An air turbine worn on the hand has two inlets, and this plug closes whichever one is not in use. Each inlet is a round plastic stub with an 8.6 mm bore, straight for at least 8.5 mm from its end, and an end face 10.4 mm across. The wearer pulls the plug out and moves it to the other stub many times a day, using one hand, perhaps with wet fingers. It has to hold and seal against 6 kPa, and it must not split the thin printed stub however hard it is pushed in. Breath and saliva wet it, and it is washed. The annual need is 20.

The air pushes with only 0.006 × 58 mm² = 0.35 N, so the plug needs a gentle fit, not a tight one. Soft silicone gives that, tolerates washing and is pressed in a simple mould.

The shank is 9.1 mm across, 0.5 mm over the bore, and 7 mm long, so it fits within the straight part. A 4.5 mm hollow, 6 mm deep, leaves a 2.3 mm wall that can give way inward. The force on the stub therefore comes from the rubber's own squeeze. A shoulder as wide as the stub's end stops the plug, so pushing harder does not wedge it deeper. The tip tapers to 7.8 mm to find the bore.

Outside, a neck 3.2 mm long carries a 13.5 mm knob. It overhangs the neck by about 1.5 mm all round, and fingertips can hook behind it when it is wet.

The model, in build123d:

```python
"""Plug."""

import math
from build123d import *

STUB_BORE = 8.6
NOSE_D = 10.4
PLUG_KNOB, PLUG_STAND = (13.5, 3.5), 3.2  # the knob stands on a neck, whose shoulder stops on the stub
PLUG_SHANK, PLUG_HOLLOW = (STUB_BORE + 0.5, 7), (4.5, 6)  # diameter, length: soft and hollow, it presses on the bore with 0.2 MPa however hard it is pushed


def outline(corners, plane=Plane.XY):
    """A face within corners (u, v, radius)."""
    arcs = []
    for before, (u, v, r), after in zip([corners[-1], *corners], corners, [*corners[1:], corners[0]]):
        p = Vector(u, v)
        a, b = (Vector(before[:2]) - p).normalized(), (Vector(after[:2]) - p).normalized()
        half = math.acos(a.dot(b)) / 2
        arcs.append((p + a * r / math.tan(half), p + (a + b).normalized() * (r / math.sin(half) - r), p + b * r / math.tan(half)))
    edges = [Edge.make_three_point_arc(*arc) for arc, corner in zip(arcs, corners) if corner[2]]
    edges += [Edge.make_line(a[2], b[0]) for a, b in zip(arcs, [*arcs[1:], arcs[0]]) if (a[2] - b[0]).length > 1e-6]
    return plane * Face(Wire(edges))


(d, h), (shank, length), (hollow, depth), draft = PLUG_KNOB, PLUG_SHANK, PLUG_HOLLOW, 0.1
seat, tip = -PLUG_STAND, -PLUG_STAND - length
inside = [(0, tip + depth, 0), (hollow / 2 - draft, tip + depth, 1), (hollow / 2, tip, 0)]
outside = [(STUB_BORE / 2 - 0.4, tip, 0), (shank / 2 - draft, tip + 1.5, 0), (shank / 2, seat, 0), (NOSE_D / 2, seat, 0), (NOSE_D / 2 + draft, 0, 0)]
with BuildPart() as plug:
    revolve(outline([*inside, *outside, (d / 2, 0, 1), (d / 2, h, 1.5), (0, h, 0)], Plane.XZ), Axis.Z)

result = plug.part
```
